A 3.8 kg battery pack, 140 wide, 230 long and 85 high, slides forward into a robot's base and must be located on the flat chassis plate. All lengths here run backward from the pack's front end. A foam pad, 80 x 20 and squeezed to 5.5 mm, sits ahead of the pack with its middle 19 mm above the plate. It pushes forward with 30 N, and hard braking adds 8 N. Two straps, 25 wide, cross the pack at 70 and 160 mm. Their feet reach 95 mm to each side and share M4 threads in the plate, 172 mm apart. A movable end stop stands behind the pack, with its foot from 235 to 266 mm; its two M4 thumb screws go into the plate at 252.5 mm, 80 apart. 200 a year.

The pack enters from behind, so only the front end can have a fixed wall. One 2 mm aluminium sheet, laser-cut and bent once, gives a floor 140 mm wide and a front lip 30 mm high. The lip backs the whole foam pad, whose upper edge is at 29 mm.

The 38 N on the lip, 17 mm above the floor's surface, makes about 650 N mm. Across 140 mm of 2 mm sheet that is 7 MPa, so the thickness is far from its limit.

Two pairs of ears, 25 mm wide, reach out to 95 mm under the straps' feet. The same four screws then hold strap and tray, and the tray needs none of its own. The floor runs on to the end of the stop's foot, so the stop slides and is clamped on a level surface. Two 4.5 mm holes let its thumb screws through to the plate.

The model, in FreeCAD:

```python
"""Battery tray. With a lip in front only: the battery slides in from behind, under the straps.
The plate's upper face is z = 0; y runs backward, and the pack's front end lies at y = 55."""

import math

import FreeCAD as App
import Part
from FreeCAD import Vector


def both(x, *ys):
    """The same places to the left and to the right."""
    return [(side * x, y) for side in (1, -1) for y in ys]


def four(x, y, about=(0, 0)):
    """The corners of a rectangle, from its half sizes."""
    return [(about[0] + u, about[1] + v) for u, v in both(x, -y, y)]


CLEAR = {3: 3.4, 4: 4.5, 5: 5.5, 6: 6.6, 8: 9}  # clearance holes
BATTERY, BATTERY_Y = (140, 230, 85), 170  # the pack's sizes, each of which may be 1 off, and the y of its middle
FOAM_FITTED = 5.5
HOLDER_T = 2
STRAP_W = 25
HOLDER_LIP = 30
STRAP_SCREWS = four(86, 45, (0, BATTERY_Y))
BATTERY_BACK = BATTERY_Y + BATTERY[1] / 2
STOP_FOOT = 30
LIP_Y, STOP_Y = BATTERY_BACK - BATTERY[1] - FOAM_FITTED, BATTERY_BACK + FOAM_FITTED
THUMB_SCREWS = both(40, STOP_Y + 17)


def bent(front, back, lip, t, width):
    """A sheet with a lip in front, and a square bend of radius t between them."""
    def at(y, z):
        return Vector(-width / 2, y, z)

    def bend(r):
        """The bend's arc of radius r, from the lip to the plate."""
        y, z, d = front + 2 * t, 2 * t, r * math.sqrt(0.5)
        return Part.Arc(at(y - r, z), at(y - d, z - d), at(y, z - r)).toShape()

    section = Part.Wire([
        Part.makeLine(at(front, lip), at(front, 2 * t)),
        bend(2 * t),
        Part.makeLine(at(front + 2 * t, 0), at(back, 0)),
        Part.makeLine(at(back, 0), at(back, t)),
        Part.makeLine(at(back, t), at(front + 2 * t, t)),
        bend(t),
        Part.makeLine(at(front + t, 2 * t), at(front + t, lip)),
        Part.makeLine(at(front + t, lip), at(front, lip)),
    ])
    return Part.Face(section).extrude(Vector(width, 0, 0))


front, back, wide = LIP_Y - HOLDER_T, STOP_Y + STOP_FOOT, STRAP_SCREWS[0][0] + 9
tray = bent(front, back, HOLDER_LIP, HOLDER_T, BATTERY[0])

straps = []
for _, y in STRAP_SCREWS[:2]:
    strap = Part.makeBox(2 * wide, STRAP_W, HOLDER_T, Vector(-wide, y - STRAP_W / 2, 0))
    upright = [e for e in strap.Edges if e.BoundBox.ZLength > HOLDER_T / 2]
    straps.append(strap.makeFillet(2, upright))
tray = tray.multiFuse(straps).removeSplitter()

holes = [Part.makeCylinder(CLEAR[4] / 2, HOLDER_T + 2, Vector(x, y, -1))
         for x, y in STRAP_SCREWS + THUMB_SCREWS]
result = tray.cut(holes)
Part.show(result)
```
